One hundred of these sheets form the 50 mm long iron core of a servo motor's stator.
- Rotor: ten magnet poles, 95.6 mm across, up to 3,000 rpm, which makes 250 Hz in the iron.
- Windings: twelve coils, one round each tooth, wound in place by a 3.5 mm needle. Paper 0.18 mm thick lines each slot.
- Housing: aluminium, bore 164 mm ±0.015. It is heated to 180 °C to take the stack, and must grip it at 100 °C without pins or bolts.
- The sheets are lined up on rods, and the stack must be held at a known angle while it is lowered in.
- Torque: 28.65 N m at peak on the whole stack.
- Quantity: 600,000 a year.

At 600,000 a year a progressive die is the natural tool. The strip is M400-50A, 0.5 mm thick, to limit eddy currents at 250 Hz.

The outside is 164.25 mm, 0.25 mm over the housing's bore. Aluminium gains about 0.002 mm per kelvin on steel here. With the sheets held to ±0.06 mm, the loosest fit keeps 0.175 mm cold and lasts to about 110 °C. The bore of 97 mm leaves a running gap of 0.7 mm.

Slot mouths are 4.4 mm wide; the paper takes 0.36 mm of that and the needle still passes. The teeth are 15 mm wide. Each tooth's flux splits two ways behind it, so the yoke needs at least 7.5 mm, and has 8.6 mm at its narrowest.

Twelve round notches in the rim, one behind each tooth, fit the stacking rods and later set the stack's angle. They lie where the yoke is deeper.

The part in CadQuery (millimetres):

```python
"""Stator lamination."""

import math
import cadquery as cq

STOCK = 0.5  # the notches' centres lie this far outside the housing's bore
SHEET = 0.5
STATOR_SEAT, STATOR_BORE = 164, 97
STATOR_SHRINK = 0.25  # goes in with the housing at 180 C; stays tight to about 150 C at nominal sizes, and to 110 C at the loosest fit
SLOTS, FIRST_TOOTH = 12, 15
TOOTH_W, SHOE_BACK, SLOT_FLOOR, SLOT_MOUTH = 15, 51, 71, 4.4  # the mouth passes a winding needle of 3.5


def turn(point, angle):
    c, s = math.cos(math.radians(angle)), math.sin(math.radians(angle))
    return point[0] * c - point[1] * s, point[0] * s + point[1] * c


HALF_SLOT = 180 / SLOTS
STACKING_NOTCH = 4  # behind each tooth; lines the sheets up on the stacking rods, and clocks the stack on the arbor that lowers it into the housing


def slot_outline():
    """One slot, on the x axis, from inside the bore."""
    shoe = turn((SHOE_BACK, TOOTH_W / 2), -HALF_SLOT)
    root = turn((SLOT_FLOOR, TOOTH_W / 2), -HALF_SLOT)
    lip = ((SHOE_BACK - SLOT_MOUTH / 2 * math.sin(math.radians(HALF_SLOT))) / math.cos(math.radians(HALF_SLOT)), -SLOT_MOUTH / 2)
    side = [(STATOR_BORE / 2 - 2, -SLOT_MOUTH / 2), lip, shoe, root]
    return [*side, (SLOT_FLOOR / math.cos(math.radians(HALF_SLOT)), 0), *[(x, -y) for x, y in side[::-1]]]


slot = cq.Workplane("XY").polyline(slot_outline()).close().extrude(SHEET).val()

sheet = (
    cq.Workplane("XY")
    .circle((STATOR_SEAT + STATOR_SHRINK) / 2)
    .circle(STATOR_BORE / 2)
    .extrude(SHEET)
    .polarArray(0, FIRST_TOOTH + HALF_SLOT, 360, SLOTS)
    .eachpoint(lambda loc: slot.moved(loc), combine="cut")
    .polarArray(STATOR_SEAT / 2 + STOCK, FIRST_TOOTH, 360, SLOTS)
    .circle(STACKING_NOTCH / 2)
    .cutBlind(SHEET)
)

result = sheet
```
